- Datum: top of a robot's 3 mm box floor, on the axis of its sprung rear caster.
- Job: close the caster from above, carry the upper end of its spring and stop its plunger.
- Plunger: a 38 mm collar whose top face must stop at 18.5 mm.
- Spring: 29.5 mm outside, pressing with 54 N at rest and 76 N at full travel.
- Guide ring: its 38.6 mm spigot stands 3.5 mm above the floor. Its flange below the floor has three M3 threads on a 48 mm circle, one of them straight ahead.
- Room: a battery tray at 21 mm; the door 28 mm behind the axis.
- Worst load: the robot leans back with its whole weight, about 320 N.
- Carpet dust. 30 a year.

Height decides this part. The plunger needs 18.5 mm and the tray leaves 21 mm, so the top can be 2 mm thick with 0.5 mm to spare.

The cap is a turned cup in 6061. Its 38.8 mm bore centres on the ring's spigot and clears the plunger's collar. The outside is 42 mm, because the M3 button heads on the 48 mm circle begin 21.15 mm from the axis. That leaves a 1.6 mm wall. The collar lands close to this wall, so 320 N mostly shears the top's edge: 320 / (π × 38.8 × 2) = 1.3 MPa.

A 3 mm flange, 55 mm across, takes the three screws and ends 0.5 mm short of the door. The screws pass through cap and floor into the guide ring, so one set holds both. A 5 mm hole in the top lets air out as the plunger rises.

CAD program (build123d, mm):

```python
"""Caster cap."""

import math
from build123d import *

PLATE = 3
CLEAR = {3: 3.4, 4: 4.5, 5: 5.5, 6: 6.6, 8: 9}
LEAD_IN = 0.5
BOX_BOTTOM = 20
FLOOR_TOP = BOX_BOTTOM + PLATE
REAR_CASTER = (15.9, 24, 31, 9.5, 21)
TAIL_TRAVEL = 10
CASTER_RING_D = 55
RING_PCD = 48
RING_SPIGOT = 38.6
PLUNGER_H = 22
CASTER_CAP_D, CASTER_CAP_T, CASTER_CAP_FLANGE, CASTER_VENT = 42, 2, 3, 5
HANGING = (Align.CENTER, Align.CENTER, Align.MAX)


def raised(places, height):
    return [p * Pos(0, 0, height) for p in places]


def circle_of(count, pcd, z=0, start=0):
    return [Rot(0, 0, start + 360 * k / count) * Pos(pcd / 2, 0, z) for k in range(count)]


RING_BOLTS = circle_of(3, RING_PCD, start=-90)


def outline(corners):
    """A face through corners (x, y), or (x, y, radius) where the corner is rounded."""
    runs = []
    for before, corner, after in zip(corners[-1:] + corners[:-1], corners, corners[1:] + corners[:1]):
        tip, radius = Vector(corner[:2]), corner[2] if len(corner) > 2 else 0
        back, on = (Vector(before[:2]) - tip).normalized(), (Vector(after[:2]) - tip).normalized()
        half = math.acos(back.dot(on)) / 2
        reach = radius / math.tan(half)
        crown = tip + (back + on).normalized() * (radius / math.sin(half) - radius) if radius else None
        runs.append((tip + back * reach, crown, tip + on * reach))
    edges = []
    for (start, crown, end), following in zip(runs, runs[1:] + runs[:1]):
        if crown is not None:
            edges.append(Edge.make_three_point_arc(start, crown, end))
        if (following[0] - end).length > 1e-6:
            edges.append(Edge.make_line(end, following[0]))
    face = Face(Wire(edges))
    return face if face.normal_at().Z > 0 else -face


def turned(profile):
    """The half section of a round piece from its corners (diameter, z) or (diameter, z, radius)."""
    return Plane.XZ * outline([(c[0] / 2, *c[1:]) for c in profile])


def holes(places, d, depth, home=Location()):
    with Locations(*[home.inverse() * p for p in places]):
        Cylinder(d / 2, depth, align=HANGING, mode=Mode.SUBTRACT)


PLUNGER_Z = REAR_CASTER[3]
CASTER_CAP_DEPTH, CASTER_CAP_BORE = PLUNGER_Z + PLUNGER_H + TAIL_TRAVEL - FLOOR_TOP, RING_SPIGOT + 0.2
CASTER_CAP_H = CASTER_CAP_DEPTH + CASTER_CAP_T
CASTER_CAP_OUTSIDE = [(CASTER_CAP_D - 1, CASTER_CAP_H), (CASTER_CAP_D, CASTER_CAP_H - LEAD_IN), (CASTER_CAP_D, CASTER_CAP_FLANGE), (CASTER_RING_D, CASTER_CAP_FLANGE), (CASTER_RING_D, 0)]
CASTER_CAP_INSIDE = [(CASTER_CAP_BORE + 1, 0), (CASTER_CAP_BORE, LEAD_IN), (CASTER_CAP_BORE, CASTER_CAP_DEPTH)]

with BuildPart() as cap:
    revolve(turned([(0, CASTER_CAP_H)] + CASTER_CAP_OUTSIDE + CASTER_CAP_INSIDE + [(0, CASTER_CAP_DEPTH)]), Axis.Z)
    holes(raised(RING_BOLTS, CASTER_CAP_FLANGE), CLEAR[3], CASTER_CAP_FLANGE)
    holes([Pos(0, 0, CASTER_CAP_H)], CASTER_VENT, CASTER_CAP_T)

result = cap.part
```
